- Inside a breaker's handle housing, the part turns with the handle shaft and pulls a link that moves the breaker's toggle. It also lets a bolt block switching on while the cabinet door is open.
- Datum: shaft axis, handle at off. Switching on turns the part 150 degrees, its rear side moving down first.
- Shaft: 7.5 mm square with corners turned to 9.94.
- Link pin: 10.8 mm behind and 5.3 below the axis, with a 5 mm tail to be riveted. The link lies on the part's right side.
- Bolt: level with the part, its top 7 mm above the axis, its nose 18 mm behind. The shut door pushes it back 9 mm. Returning to off must always work, even with the bolt out.
- Free room in front of the axis: 18.8 mm.
- Worst load: 150 N on the handle at 107 mm, so 16 N·m. At on the link's lever is only 6.34 mm: 2.5 kN.
- 3,000 a year.

Link arm and interlock tooth turn together, so I cut both in one flat plate, 4.76 mm S355, by laser, and zinc plate it.

The pin sits 12 mm from the shaft in an eye of 6 mm radius. At 2.5 kN the steel beside its 5.1 mm hole carries 2500 / (2 x 3.45 x 4.76) = 76 MPa. One flat of the shaft's square faces the pin. That leaves 5.6 mm between the holes; a corner there would leave 4.4.

The tooth reaches 23.5 mm behind the shaft, 0.7 mm above the bolt. With the door open it overlaps the nose by 5.5 mm and stops the handle after about 2 degrees. Forced, it takes 16 N·m / 23.5 mm = 680 N at its tip, which bends its 6.6 mm root to about 145 MPa. With the bolt pushed back, its nose is at 27 mm and the tooth's tip, at 24.7 mm radius, swings past.

The tooth's back is a smooth arc. On the way to off it pushes the bolt aside.

The model, in OpenSCAD:

```openscad
// Crank.

$fn = 96;

THICK = 4.76;
SHAFT_D = 9.94;
SHAFT_FLATS = 7.5;
CRANK_R = 12;
CRANK_OFF = -154;
EYE_TAIL = 5;
BOLT_TOP = 7;
TOOTH_REACH = 23.5;

function polar(radius, angle) = radius * [cos(angle), sin(angle)];

// Points of an arc, without its end point
function arc(centre, radius, start, end, steps = 48) =
    [for (i = [0 : steps - 1]) centre + polar(radius, start + (end - start) * i / steps)];

// Centre of the circle through three points
function circle_centre(a, b, c) =
    let (d = 2 * (a.x * (b.y - c.y) + b.x * (c.y - a.y) + c.x * (a.y - b.y)))
    [
        (a * a) * (b.y - c.y) + (b * b) * (c.y - a.y) + (c * c) * (a.y - b.y),
        (a * a) * (c.x - b.x) + (b * b) * (a.x - c.x) + (c * c) * (b.x - a.x)
    ] / d;

module shaft_square(play = 0, turn = 0) {
    intersection() {
        circle(d = SHAFT_D + play);
        rotate(turn) square(SHAFT_FLATS + play, center = true);
    }
}

// At off its tooth stands over the lock bolt; the tooth's back pushes the bolt aside, so the handle always goes to off
hub = 10;
eye = 6;
pin = polar(CRANK_R, CRANK_OFF);
tooth = [-TOOTH_REACH, BOLT_TOP + 0.7];

module outline() {
    back_start = polar(hub, 30);
    centre = circle_centre(back_start, polar(17, 110), tooth);
    from = back_start - centre;
    to = tooth - centre;

    polygon(concat(
        arc(centre, norm(from), atan2(from.y, from.x), atan2(to.y, to.x)),
        [tooth, tooth + [7.5, 0]],
        arc(pin, eye, 180, 276),
        [pin + polar(eye, 276)],
        arc([0, 0], hub, -84, 30)
    ));
}

module crank() {
    linear_extrude(THICK)
        difference() {
            outline();
            shaft_square(0.1, CRANK_OFF);
            translate(pin) circle(EYE_TAIL / 2 + 0.05);
        }
}

crank();
```
